- Seals the joint between a fixed suction nozzle and a removable dust bin.
- Nozzle collar: flat top, opening 63 × 8.8 mm with corner radius 0.5; outside 68.6 × 14.4 mm.
- Bin: flat floor with the same opening, which comes straight down and stops 2.05 mm above the collar. Along one long side (+y in the program) the floor ends 1.5 mm from the opening.
- Suction 450 Pa; dust and hair pass through.
- The bin is lifted out after most runs, and the seal must stay behind on the collar.
- The lid can press the bin down with at least 5 N; the seal should need less than half of that.
- Yearly need: 50,000.

Soft open-cell foam, 3 mm thick, fills the 2.05 mm gap with 32% of squeeze. That takes up moulding tolerance without holding the bin up. At about 4 kPa over the 340 mm² that lie between collar and bin it pushes back with 1.4 N, within the limit. Harder rubber would need far more force for the same take-up.

The ring follows the opening exactly, so no edge stands in the stream to catch hair. It is 3.2 mm wide, 0.4 mm more than the collar's rim, which forgives a slightly crooked placing by hand. On the long side where the bin's floor ends early, only 1.5 mm of that width seals, and 1.1 mm if the ring sits 0.4 mm too far out, so it needs the most care there. Glue on the collar's side keeps it there when the bin is lifted.

The shape is flat, so a steel-rule die cuts it from sheet and no mould is needed.

The part in build123d (millimetres):

```python
"""Nozzle gasket."""

from build123d import *

DRAFT = 0.6
GASKET_T = 3
SLOT_X, SLOT_Y = 31.5, (22.5, 31.3)


def rect(x0, x1, y0, y1, r=0):
    with BuildSketch() as outline:
        with Locations(((x0 + x1) / 2, (y0 + y1) / 2)):
            RectangleRounded(abs(x1 - x0), abs(y1 - y0), r) if r else Rectangle(abs(x1 - x0), abs(y1 - y0))
    return outline.sketch


def drafted(sketch, z0, z1, draft=DRAFT):
    """Solids that rise or sink from the sketch at z0 to z1, and narrow by the draft."""
    solids = [Solid.extrude(Pos(0, 0, z0) * face, (0, 0, z1 - z0)) for face in sketch.faces()]
    neutral = Plane((0, 0, z0), z_dir=(0, 0, z1 - z0))
    return [s.draft([f for f in s.faces() if abs(f.normal_at().Z) < 0.5], neutral, draft) if draft else s for s in solids]


def pad(sketch, z0, z1, draft=DRAFT):
    add(drafted(sketch, z0, z1, draft))


def slot_outline(more=0):
    return rect(-SLOT_X - more, SLOT_X + more, SLOT_Y[0] - more, SLOT_Y[1] + more, 0.5 + more)


with BuildPart() as gasket:
    pad(slot_outline(3.2) - slot_outline(), 0, GASKET_T, 0)

result = gasket.part
```
